This part closes the front of a three-pole circuit breaker and keeps arc gas in its own pole. Positions are across (x) and up (y) from the rail's centre, and forward from the case back.

- Base: 81 mm wide, joint face 46 mm forward, partitions at x ±13 with lips beside them (x ±13.2 to ±14.5) that rise 4 mm above the joint face, trapped M2.5 nuts at (−13, 35.5) and (13, −35.5).
- Panel window: 46 mm high, centred.
- Live screw heads, 8.2 mm across, at x 0 and ±26, y ±43, tops 52.7 mm forward. A driver must reach them and a finger must not.
- Terminal shields: one at each end. At each screw a tongue, 8.8 mm wide and 1.1 mm thick, lies flush with the cover's shoulder from y ±45.3 outward and completes the 7 mm driver hole.
- Handle drum: radius 10 mm, 15.6 mm wide, axis at y −9, 65.5 mm forward.
- Crossbar: 7 mm round, axis at y −5, 46 mm forward.
- Rail-lock shaft: 3 mm, at (−13, −35.5).
- Trip bar: 4.4 mm round, axis at y −28.5, 50 mm forward.
- Terminal straps: 9.6 mm wide, at x 0 and ±26, front faces 34 mm forward.
- Coil yokes: 10.6 mm wide, centred 2 mm to the +x side of each pole, tops 50.7 mm forward.
- Detent spring: 4.6 mm across, at (−5.2, 10), pushes on the cover 68.8 mm forward.
- It also houses a test button, trip flag window and padlock flap.
- Short-circuit gas pushes it off the base; air −30 to 70 °C.
- 100,000 a year.

The cover must insulate, take a blow of gas and hold snap-in parts, so I mould it in flame-retardant polycarbonate with a basic wall of 2.2 mm. The nose is 45 mm high at the shoulder and passes the 46 mm window with 0.5 mm each side.

Gas would cross a plain butt joint, so thin skirts at the flanks reach 3.8 mm below the joint face. At the partitions the base's lips overlap the cover's walls instead. The screw tubes reach further and locate the cover in the base.

The driver holes are 7 mm wide. Their collars run down to the screw heads, 2.8 mm below the shoulder, where a fingertip of 4 mm radius enters only 2.1 mm. That holds only with the terminal shields in place: beyond y ±45 the cover is cut away, 9.4 mm wide, and the shield's tongue completes the hole. Without a shield a finger can touch the live heads, so the breaker must never be energised without both. A round guard of 12 mm radius stands at each side of the drum, whose front is open between them for the handle, with 0.2 to 0.3 mm of running clearance at each side. Half-round saddles cap the crossbar. The rail-lock shaft gets its own sleeve across the joint, which lengthens the surface path to live parts. Walls along the pull have 0.6 degrees of draft; slides form the side openings. The two flat faces inside the drum guard at x ±10 have it too: square over their 7 mm they would drag on the core, so each opens by 0.07 mm toward the joint.

The model, in CadQuery:

```python
"""Cover."""

from math import cos, radians, sin, tan
import cadquery as cq

DRAFT = 0.6
PLAY = 0.2
BOTH = (1, -1)
WIDTH, HEIGHT, PITCH, WALL = 81, 103, 26, 2.2  # three 27 modules, the outer poles 1 inboard
POLES = (-PITCH, 0, PITCH)
PARTITIONS = (-PITCH / 2, PITCH / 2)
FLANK, END = WIDTH / 2, HEIGHT / 2
SEAM, SHOULDER, CROWN, CROWN_R = 46, 55.5, 79.5, 128
CEILING = SHOULDER - WALL
NOSE = 45  # DIN 43880
CHAMBER = 23
NECK_W = 15.4
LAP, LAP_X = 4, (37.9, 39.1)  # base and cover overlap along flanks and partitions
BULKHEAD = (35.5, 37.5)  # wall between chamber and terminal
MOUTH_W = 10.5
SHIELD_W = 74.8
SHIELD_IN = 49.5
TONGUE_W = 8.8
T_SLOT = (44.5, 47)
BOLTS = [(-PITCH / 2, 35.5), (PITCH / 2, -35.5)]
SPIGOT = 40
SPIGOT_D = 7.8
BOLT_SEAT = 45
LOCK_X, LOCK_Y, LOCK_SEAT = -PITCH / 2, -35.5, 53
SLOT_W, SLOT_FLOOR, GUARD_R = 22.4, 71, 12
SKIN = 1.1  # blanks, window and tongues
BUTTON_X, BUTTON_Y, BUTTON_W, BUTTON_H = -16, 6, 5.2, 6.2
BUTTON_HEAD = 76.5
WELL = (65.8, 67.2)
BUTTON_STROKE = 6.2
WINDOW_Y, WINDOW_W, WINDOW_H, WINDOW_CATCH = -9, 5.8, 4.6, 72.8
FLAP_X, FLAP_W, FLAP_Y, EYE_Y, EYE = 27, 15.4, (-5, 12.3), 4.8, 8
FLAP_AT = (77, -1.5)  # axes along x are given as (z, y)
FLAP_BACK = 76
TAIL_X = 24
TAIL_W = 4.4
TAIL_DROP = 6.9
BLANK_TOP, BLANK_HOOK_Y, BLANK_GAP, BLANK_CATCH = -5.5, -15.5, 13.4, 73.2
SIDE_PORT = (69, 75)
SIDE_PORT_Y = (-16, 17)
SIDE_CATCH = -33.5
SCREW_Y = 43
SCREW_HOLE = 7
SCREW_COLLAR = 52.7
STRAP_T = 2
STRAP_Z = 33
STRAP_FACE = STRAP_Z + STRAP_T / 2
ARM_X = 2
COIL_X = ARM_X
YOKE_W = 10.6
YOKE_TOP = 50.7
TOGGLE_AT = (65.5, -9)
BAR_AT = (SEAM, -5)
TRIP_AT = (50, -28.5)
DRUM_R = 10
DRUM_W = 15.6
BAR_D = 7
TRIP_D = 4.4
PIN_D = 2
PIN_SEAT = PIN_D
FRAME_X = 10
DETENT_X = -5.2
DETENT_Y = 10


def span(size, middle=0):
    return middle - size / 2, middle + size / 2


def edge(side, *pair):
    return tuple(side * value for value in pair)


def block(x, y, z, radius=0):
    """A drafted block from depth z[0] to z[1]."""
    base = cq.Sketch().rect(abs(x[1] - x[0]), abs(y[1] - y[0]))
    if radius:
        base = base.vertices().fillet(radius)
    plane = cq.Plane(origin=(sum(x) / 2, sum(y) / 2, z[0]), xDir=(1, 0, 0), normal=(0, 0, z[1] - z[0]))
    return cq.Workplane(plane).placeSketch(base).extrude(abs(z[1] - z[0]), taper=DRAFT)


def prism(points, x):
    """A side profile, of (z, y) points, from x[0] to x[1]."""
    return cq.Workplane("ZY", origin=(max(x), 0, 0)).polyline(points).close().extrude(abs(x[1] - x[0]))


def slab(x, y, z):
    return cq.Workplane(origin=(sum(x) / 2, sum(y) / 2, sum(z) / 2)).box(
        abs(x[1] - x[0]), abs(y[1] - y[0]), abs(z[1] - z[0])
    )


def boss(x, y, d, z, end_d=None):
    """A drafted round from depth z[0] to z[1]."""
    length = abs(z[1] - z[0])
    end_r = end_d / 2 if end_d else d / 2 - length * tan(radians(DRAFT))
    return cq.Workplane(
        obj=cq.Solid.makeCone(d / 2, end_r, length, cq.Vector(x, y, z[0]), cq.Vector(0, 0, z[1] - z[0]))
    )


def rod(centre, d, x):
    """A round along x."""
    z, y = centre
    plane = cq.Plane(origin=(min(x), y, z), xDir=(0, 0, -1), normal=(1, 0, 0))
    return cq.Workplane(plane).circle(d / 2).extrude(abs(x[1] - x[0]))


def crown(inset):
    """The round of the nose's curved front, or of a surface so far under it."""
    return rod((CROWN - CROWN_R, 0), 2 * (CROWN_R - inset), span(2 * WIDTH))


def crown_recess(x, y, depth, radius=0):
    return block(x, y, (CROWN + 1, SLOT_FLOOR), radius).cut(crown(depth))


def under_crown(x, y, z, inset=SKIN):
    return block(x, y, z).intersect(crown(inset))


def side_blank_plate(gap):
    back = SEAM + 1.3 - gap
    plate = prism(
        [(back, 9 - gap), (67.5 - gap, 9 - gap), (67.5 - gap, -19.3 - gap), (CROWN, -19.3 - gap), (CROWN, 21 + gap), (back, 21 + gap)],
        (-FLANK + 0.2 - 5 * gap, -FLANK + 0.2 + SKIN),
    )
    return plate.intersect(crown(1.3 - gap))


cover = under_crown(span(WIDTH), span(NOSE + 0.2), (SEAM, CROWN + 1), 0)
cover = cover.faces("%CYLINDER").edges().fillet(0.9)
cover = cover.cut(block(span(SLOT_W + 0.2), span(NOSE + 2), (CROWN + 1, SLOT_FLOOR)))
cover = cover.edges("|X").filter(lambda e: abs(e.Center().z - SLOT_FLOOR) < 0.5).fillet(1.5)
cover = (
    cover.union(block(span(WIDTH), span(93.6), (SEAM, SHOULDER)))
    .union(block(span(SHIELD_W + 0.6), span(2 * (SHIELD_IN - PLAY)), (SEAM, SHOULDER)))
    .union(prism([(SHOULDER, 22), (SHOULDER + 0.6, 22), (SHOULDER + 0.6, 26), (SHOULDER, 27)], span(WIDTH - 0.25)))
    .union(rod(TOGGLE_AT, 2 * GUARD_R, span(SLOT_W + 1)))
)

# Three chambers
for x, top in (((-LAP_X[0], -13), CROWN), (span(CHAMBER + 0.5), SLOT_FLOOR - WALL), ((13, LAP_X[0]), CROWN)):
    cover = cover.cut(block(x, span(2 * BULKHEAD[0]), (SEAM, CEILING)))
    cover = cover.cut(under_crown(x, span(NOSE - 2 * WALL), (SEAM, top), WALL))
for hand in BOTH:
    cover = cover.union(block(edge(hand, *LAP_X), span(2 * BULKHEAD[0]), (SEAM, SEAM - LAP + PLAY)))
cover = (
    # room for the drum, its flat sides drafted to free the core
    cover.cut(
        rod(TOGGLE_AT, 2 * DRUM_R + 0.6, span(2 * FRAME_X + 1)).intersect(
            block(span(2 * FRAME_X + 0.22), span(2 * GUARD_R, TOGGLE_AT[1]), (TOGGLE_AT[0], CROWN))
        )
    )
    .cut(block(span(DRUM_W + 0.6), (TOGGLE_AT[1] - 9.7, TOGGLE_AT[1] + 9), (CROWN, SLOT_FLOOR - WALL - 1)))
    .cut(block(span(DRUM_W + 0.6), span(24, TOGGLE_AT[1]), (CROWN, SLOT_FLOOR)))
)
for end in BOTH:
    for x in POLES:
        cover = (
            cover.cut(block(span(NECK_W - 0.4, x), edge(end, BULKHEAD[1], 48), (SEAM, CEILING)))
            # closes the bulkhead over the strap
            .union(block(span(MOUTH_W + 0.3, x), edge(end, *BULKHEAD), (SEAM, STRAP_FACE + PLAY)))
            # keeps the live head beyond a finger
            .union(boss(x, end * SCREW_Y, SCREW_HOLE + 2.4, (CEILING, SCREW_COLLAR)))
            .cut(boss(x, end * SCREW_Y, SCREW_HOLE, (SHOULDER, SCREW_COLLAR)))
            .cut(block(span(TONGUE_W + 0.6, x), edge(end, 45, END), (SEAM, SHOULDER)))
        )
    for x in PARTITIONS:  # T-slots for phase barriers
        cover = cover.cut(block(span(3.8, x), edge(end, *T_SLOT), (SHOULDER, SEAM)))
        cover = cover.cut(block(span(1.9, x), edge(end, 46, END), (SHOULDER, SEAM)))
        for hand in BOTH:
            cover = cover.cut(block((x + hand * 3.6, x + hand * 7), edge(end, BULKHEAD[1], 47.4), (SEAM, CEILING)))
            cover = cover.cut(block((x + hand * 1, x + hand * 7), edge(end, BULKHEAD[1], 42.6), (SEAM, CEILING)))
    y, z = edge(end, 41, 45.6), (SEAM + 1.2, SHOULDER - 1.4)
    cover = (
        cover.cut(
            cq.Workplane("YZ", origin=(-FLANK, sum(y) / 2, sum(z) / 2))
            .rect(abs(y[1] - y[0]), z[1] - z[0])
            .extrude(5, taper=DRAFT)
        )
        .cut(block((35.4, 38.4), edge(end, 40, 45), (SHOULDER, SEAM + 1.5)))
        .cut(block((38, 42), edge(end, 40, END), (SHOULDER, 52)))
    )
# pry slot at the lower shield
cover = cover.cut(block((TONGUE_W / 2, PARTITIONS[1]), (-END, -48.7), (SHOULDER, SHOULDER - SKIN)))
for x, y in BOLTS:
    cover = (
        cover.union(boss(x, y, SPIGOT_D, (CEILING, SPIGOT + PLAY)))
        .union(boss(x, y, 9.6, (CEILING, 51), end_d=7))
        .cut(boss(x, y, 4.9, (SHOULDER, BOLT_SEAT)))
        .cut(boss(x, y, 9.3, (SHOULDER, 52.5), end_d=4.7))
        .cut(boss(x, y, 2.8, (BOLT_SEAT, SPIGOT)))
    )

# Seat of the rail lock, with its two marks and turning arrows
cover = (
    cover.union(boss(LOCK_X, LOCK_Y, 10.6, (CEILING, LOCK_SEAT - 1.1)))
    .union(boss(LOCK_X, LOCK_Y, 7, (CEILING, SPIGOT + PLAY)))  # sleeve across the seam, for creepage
    .cut(boss(LOCK_X, LOCK_Y, 8.6, (SHOULDER, LOCK_SEAT)))
    .cut(boss(LOCK_X, LOCK_Y, 3.6, (LOCK_SEAT, SPIGOT)))
)


def polar(radius, angle):
    return radius * cos(radians(angle)), radius * sin(radians(angle))


seat = cq.Workplane(origin=(LOCK_X, LOCK_Y, SHOULDER))
arrow = (
    seat.moveTo(*polar(7.3, -45))
    .lineTo(*polar(8.3, -45))
    .threePointArc(polar(8.3, 2.5), polar(8.3, 50))
    .lineTo(*polar(7.3, 50))
    .threePointArc(polar(7.3, 2.5), polar(7.3, -45))
    .close()
    .extrude(-0.3)
)
arrow = arrow.union(
    seat.transformed(rotate=(0, 0, -44)).polyline([(7.8 - 1.2, 0), (7.8, -2), (7.8 + 1.2, 0)]).close().extrude(-0.3)
)
cover = (
    cover.cut(arrow)
    .cut(arrow.rotate((LOCK_X, LOCK_Y, 0), (LOCK_X, LOCK_Y, 1), 180))
    .cut(seat.center(0, 7).rect(0.5, 3).extrude(-0.3))
    .cut(seat.center(0, -6.7).circle(1.5).circle(0.9).extrude(-0.3))
)

# Ribs over the yokes, the detent spring's cup, and bearing caps
for x in POLES:
    cover = cover.union(block(span(YOKE_W, x + COIL_X), span(1.4, 27), (CEILING, YOKE_TOP + PLAY)))
cover = (
    cover.union(boss(DETENT_X, DETENT_Y, 7.2, (SLOT_FLOOR - WALL, 65)))
    .cut(boss(DETENT_X, DETENT_Y, 5, (65, SLOT_FLOOR - WALL)))
    .cut(rod(BAR_AT, BAR_D + PLAY, span(30)))
    .cut(rod(TRIP_AT, TRIP_D + 2 * PLAY, span(38)))
    .cut(block(span(30), span(TRIP_D + 0.5, TRIP_AT[1]), (SEAM, TRIP_AT[0])))
)

# Label field, test button well and flag window
cover = (
    cover.cut(crown_recess((-37, -13.2), (-21, 20.5), 0.25, 0.8))
    .union(under_crown(span(BUTTON_W + 3, BUTTON_X), span(BUTTON_H + 3, BUTTON_Y), (CROWN, WELL[0])))
    .cut(block(span(BUTTON_W + 0.5, BUTTON_X), span(BUTTON_H + 0.5, BUTTON_Y), (CROWN, BUTTON_HEAD - BUTTON_STROKE), 0.8))
    .cut(boss(BUTTON_X, BUTTON_Y, 4.3, (BUTTON_HEAD - BUTTON_STROKE, WELL[1])))
    .cut(boss(BUTTON_X, BUTTON_Y, 2.9, (WELL[1], WELL[0])))
    .union(under_crown(span(7.2, BUTTON_X), span(6.4, WINDOW_Y), (CROWN, WINDOW_CATCH)))
    .cut(crown_recess(span(WINDOW_W + PLAY, BUTTON_X), span(WINDOW_H + PLAY, WINDOW_Y), SKIN))
    .cut(block(span(4.55, BUTTON_X), span(3.8, WINDOW_Y), (CROWN, WINDOW_CATCH)))
)

# Padlock flap's recess, hinge and stop; the post fills the flap's eye
cover = (
    cover.union(under_crown(span(FLAP_W + 3, FLAP_X), (0, 15.5), (CROWN, FLAP_BACK - 1.6)))
    .union(under_crown((17, FLANK - 1.5), span(4.4, FLAP_AT[1]), (CROWN, 75)))
    .union(under_crown(span(TAIL_W, TAIL_X), (FLAP_AT[1] + 10, FLAP_AT[1] + 12), (CROWN, FLAP_AT[0] - TAIL_DROP)))
    .cut(block(span(FLAP_W + 0.5, FLAP_X), (0, FLAP_Y[1] + 0.3), (CROWN, FLAP_BACK - PLAY)))
    .union(under_crown(span(EYE - 0.7, FLAP_X), span(EYE - 0.7, EYE_Y), (FLAP_BACK - PLAY, CROWN + 1), 0))
    .cut(block(span(EYE - 4, FLAP_X), span(EYE - 4, EYE_Y), (74, 77.2)))
    .cut(block(span(6.4, FLAP_X), (12, 14.3), (CROWN, FLAP_BACK - PLAY)))
    .cut(block(span(FLAP_W + 0.5, FLAP_X), (BLANK_TOP, 1), (CROWN, 72)))
    .cut(crown_recess(span(FLAP_W + 0.5, FLAP_X), (-NOSE, BLANK_TOP + 1), SKIN))
)
for x, out in zip(span(BLANK_GAP, FLAP_X), (-1, 1)):  # the wall is closed under the blank but for its snap arms
    cover = cover.union(under_crown((x - 0.3 * out, x + 1.5 * out), span(3.2, BLANK_HOOK_Y), (CROWN, BLANK_CATCH)))
    cover = cover.cut(block((x - 1.8 * out, x + 0.05 * out), span(3.5, BLANK_HOOK_Y), (CROWN, 72)))
cover = cover.cut(rod(FLAP_AT, PIN_SEAT, (17, FLANK)))
cover = cover.cut(boss(14.5, -18.5, 1.4, (78.3, 77.7), end_d=0.3))  # drill point

# Seat of the side blank: a knock-out for auxiliaries between the slots of its snap arms
for y, out in zip(SIDE_PORT_Y, (-1, 1)):
    cover = cover.union(under_crown((-FLANK + 1.5, SIDE_CATCH), (y, y + 1.6 * out), (CROWN, SIDE_PORT[0])))
cover = cover.cut(side_blank_plate(PLAY))
for y, out in zip(SIDE_PORT_Y, (-1, 1)):
    cover = cover.cut(slab((-FLANK, -FLANK + 3), (y, y - 1.8 * out), SIDE_PORT))
cover = cover.cut(slab((-FLANK, -FLANK + 0.2 + SKIN), (-20.3, -19), span(4, 72)))  # pry notch

result = cover
```
